Design the starboard elevator of a tandem-wing drone; 40 a year. It swings ±20° on a 2 mm steel wire.

Datum: the hinge line at the surface's inboard end, measured outboard and aft. The opening in the wing is 236.8 mm long. The wing's chord falls from 115.5 to 89.6 mm along it, with the hinge at 76% chord; the section is 13.5% thick with 2% camber and a 1 mm trailing edge. The cove ahead of the hinge has a radius of 4.8 mm inboard and 3.9 mm outboard.

A brass bush, 3 mm outside and 5 mm long, goes into each end. At 118 mm a fixed lug of the wing, 4 mm wide and 2.1 mm in radius, holds the wire. A 3 mm horn plate enters from below at 30–33 mm, reaching from 4.5 to 13 mm aft and 0.4 mm above the hinge.

Air gives 0.02 N m; a stalled servo gives 0.5 N m. Keep it light.

A stalled servo loads this surface 25 times harder than the air does, so material belongs at the horn and hinge, and the rest can be skin. I print it in PA12, standing on its root, and paint it.

The surface is 236 mm long, which leaves 0.4 mm at each end. Its round nose runs 0.65 mm inside the cove, so the gap stays constant through the travel. Skins are 0.85 mm. The hollow is open at both ends, and powder falls out there.

Solid blocks remain at both ends for the bushes, around the middle lug, and across the chord at the horn. The horn's slot is 3.3 mm wide, for a glue line of 0.15 mm a side. Bush seats are 3.1 mm in diameter; between them the wire runs free in a 2.2 mm hole.

The lug's recess has 0.4 mm of clearance and flares to 22°, 2° more than the travel.

The part in build123d (millimetres):

```python
"""Starboard elevator, where it lies on the drone: x to port from the centre line, y aft from the nose, z up from the feet.

It is built to port and mirrored. The brief's datum, the hinge line at the inboard end, then lies at x = -468.
"""

import math
from collections import namedtuple
from functools import cache
from build123d import *

Wing = namedtuple("Wing", "lead sweep chord taper height rise incidence skin")
FRONT_WING = Wing(137, 0.033, 167, -0.11, 185, 0, 2.5, 0.85)
REAR_WING = Wing(742, 0.1, 153, -0.09, 203, 0.024, 1, 0.8)
THICKNESS, CAMBER, TRAILING_EDGE = 0.135, 0.02, 1.0  # section
BOND = 0.15
HINGE_SHARE = 0.76
Bush = namedtuple("Bush", "d length bore mouth")  # the mouth is the countersink that leads the wire in
HINGE_BUSH = Bush(3, 5, 2.03, 2.3)
SURFACE_SPAN = {FRONT_WING: (468, 704), REAR_WING: (462, 782)}
SURFACE_RANGE = 20
SURFACE_GAP = 0.4
HORN_IN = 30
WIRE_D = 2
HINGE_LUG, HINGE_LUG_RADIUS = 4, 2.1  # it carries the hinge wire at mid-span
ARM_THICK = 3


def block(x0, x1, y0, y1, z0, z1):
    return Solid.make_box(x1 - x0, y1 - y0, z1 - z0, Plane((x0, y0, z0)))


def bar(start, end, d):
    start, end = Vector(start), Vector(end)
    return Solid.make_cylinder(d / 2, (end - start).length, Plane(start, z_dir=end - start))


def spot(origin, z_dir=(0, 0, 1), x_dir=None):
    return Location(Plane(origin, x_dir=x_dir, z_dir=z_dir))


def outline(corners):
    """A flat face through corners (u, v, radius)."""
    edges, points = [], []
    for before, (u, v, radius), after in zip(corners[-1:] + corners[:-1], corners, corners[1:] + corners[:1]):
        corner = Vector(u, v)
        back, on = (Vector(*before[:2]) - corner).normalized(), (Vector(*after[:2]) - corner).normalized()
        half = math.acos(back.dot(on)) / 2
        reach = radius / math.tan(half)
        points.append((corner + back * reach, corner + (back + on).normalized() * (radius / math.sin(half) - radius), corner + on * reach, radius))
    for (start, middle, end, radius), following in zip(points, points[1:] + points[:1]):
        if radius:
            edges.append(Edge.make_three_point_arc(start, middle, end))
        if (following[0] - end).length > 1e-6:
            edges.append(Edge.make_line(end, following[0]))
    face = Face(Wire(edges))
    return face if face.normal_at().Z > 0 else -face


def across(corners, x0, x1):
    """A side view (y, z, radius) drawn out along x."""
    return Solid.extrude(Plane.YZ.offset(x0) * outline(corners), (x1 - x0, 0, 0))


def foil(chord, thick, camber=0.0, inset=0.0, cut=1.0, edge=TRAILING_EDGE):
    """A four-digit section as (aft, up), from the upper trailing edge round the nose; cut ends it at that share of the chord."""
    def point(t):
        s = cut * t * t * (1.5 - 0.5 * t * t)
        half = 5 * thick * (0.2969 * math.sqrt(s) - 0.126 * s - 0.3516 * s ** 2 + 0.2843 * s ** 3 - 0.1036 * s ** 4) + edge * s / 2
        return Vector(chord * s, 4 * camber * chord * s * (1 - s) + math.copysign(half, t))
    points = []
    for k in range(10, -11, -1):
        share = k / 10
        if abs(k) < 10:
            way = (point(share + 0.001) - point(share - 0.001)).normalized()
        else:
            way = (point(share) - point(share * 0.95)).normalized() * share
        points.append(point(share) + Vector(way.Y, -way.X) * inset)
    return [(p.X, p.Y) for p in points]


def foil_wire(points):
    return Wire([Edge.make_spline(points, parameters=list(range(len(points)))), Edge.make_line(points[-1], points[0])])


def wing_chord(wing, x):
    return wing.chord + wing.taper * x


def wing_point(wing, x, aft, up=0.0):
    tilt = math.radians(wing.incidence)
    return Vector(x, wing.lead + wing.sweep * x + aft * math.cos(tilt) + up * math.sin(tilt),
                  wing.height + wing.rise * x - aft * math.sin(tilt) + up * math.cos(tilt))


def mean_line(wing, x, share):
    """The point midway between the skins at that share of the chord."""
    chord = wing_chord(wing, x)
    return wing_point(wing, x, share * chord, 4 * CAMBER * chord * share * (1 - share))


def wing_points(wing, x, inset=0.0, cut=1.0):
    chord = wing_chord(wing, x)
    return [wing_point(wing, x, *p) for p in foil(chord, THICKNESS * chord, CAMBER, inset, cut)]


def wing_body(wing, start, end, inset=0.0, cut=1.0):
    return Solid.make_loft([foil_wire(wing_points(wing, x, inset, cut)) for x in (start, end)], ruled=True)


def hinge_spot(wing):
    """On the hinge line at the horn: x outboard along the hinge, y aft, z up."""
    x = SURFACE_SPAN[wing][0] + HORN_IN
    way = (mean_line(wing, x + 100, HINGE_SHARE) - mean_line(wing, x, HINGE_SHARE)).normalized()
    return spot(mean_line(wing, x, HINGE_SHARE), way.cross(wing_point(wing, x, 1) - wing_point(wing, x, 0)), way)


def surface_ends(wing):
    """Both ends of the control surface, along the hinge from its horn."""
    first, last = SURFACE_SPAN[wing]
    return -HORN_IN, last - first - HORN_IN


def nose_radius(wing, along):
    """Half the wing's thickness on the hinge line, that far from the horn."""
    return 0.0342 * wing_chord(wing, SURFACE_SPAN[wing][0] + HORN_IN + along) + 0.38


def hinge_cone(wing, start, end, grow):
    cone = Solid.make_cone(nose_radius(wing, start) + grow, nose_radius(wing, end) + grow, end - start, Plane((start, 0, 0), x_dir=(0, 1, 0), z_dir=(1, 0, 0)))
    return hinge_spot(wing) * cone


def hinge_lug(wing, gap=0.0, flare=0):
    """The panel's lug round the wire, or with a gap and a flare the room that it needs in the surface."""
    middle, half, r, turn = sum(surface_ends(wing)) / 2, HINGE_LUG / 2 + gap, HINGE_LUG_RADIUS + gap, math.radians(flare)
    front, back = r / math.cos(turn) + 6 * math.tan(turn), r / math.cos(turn) - r * math.tan(turn)
    return hinge_spot(wing) * across(((-6, -front, 0), (r, -back, r), (r, back, r), (-6, front, 0)), middle - half, middle + half)


def bush_seat(mouth, way):
    """The pocket of a hinge bush, along the hinge."""
    return bar((mouth - way, 0, 0), (mouth + way * HINGE_BUSH.length, 0, 0), HINGE_BUSH.d + 0.1)


HORN_TANG = (4.5, 13, 0.4)  # from, to, top


@cache
def control_surface(wing):
    hinge, (first, last), (x0, x1) = hinge_spot(wing), surface_ends(wing), SURFACE_SPAN[wing]
    middle = (first + last) / 2
    knuckles = [hinge * block(a, b, -10, y, -10, 10)
                for a, b, y in ((first - 2, first + 6, 3), (last - 6, last + 2, 3), (-2, ARM_THICK + 2, 40), (middle - 6, middle + 6, 4))]
    with BuildPart() as surface:
        add(wing_body(wing, x0 - 10, x1 + 10) & hinge * block(first, last, 0, 50, -20, 20))
        add(hinge_cone(wing, first, last, -0.15))
        add((wing_body(wing, x0 - 10, x1 + 10, wing.skin, 0.92) & hinge * block(first - 1, last + 1, 1.8, 50, -20, 20)) - knuckles, mode=Mode.SUBTRACT)
        add(hinge_cone(wing, first - 1, last + 1, -1.1) - knuckles, mode=Mode.SUBTRACT)
        add([hinge * bar((first - 1, 0, 0), (last + 1, 0, 0), WIRE_D + 0.2), hinge_lug(wing, SURFACE_GAP, SURFACE_RANGE + 2),
             hinge * bush_seat(first, 1), hinge * bush_seat(last, -1),
             hinge * block(-BOND, ARM_THICK + BOND, HORN_TANG[0] - BOND, HORN_TANG[1] + BOND, -10, HORN_TANG[2])], mode=Mode.SUBTRACT)
    return surface.part


part = control_surface(FRONT_WING)

with BuildPart() as other:
    add(part)
    mirror(about=Plane.YZ, mode=Mode.REPLACE)

result = other.part
```
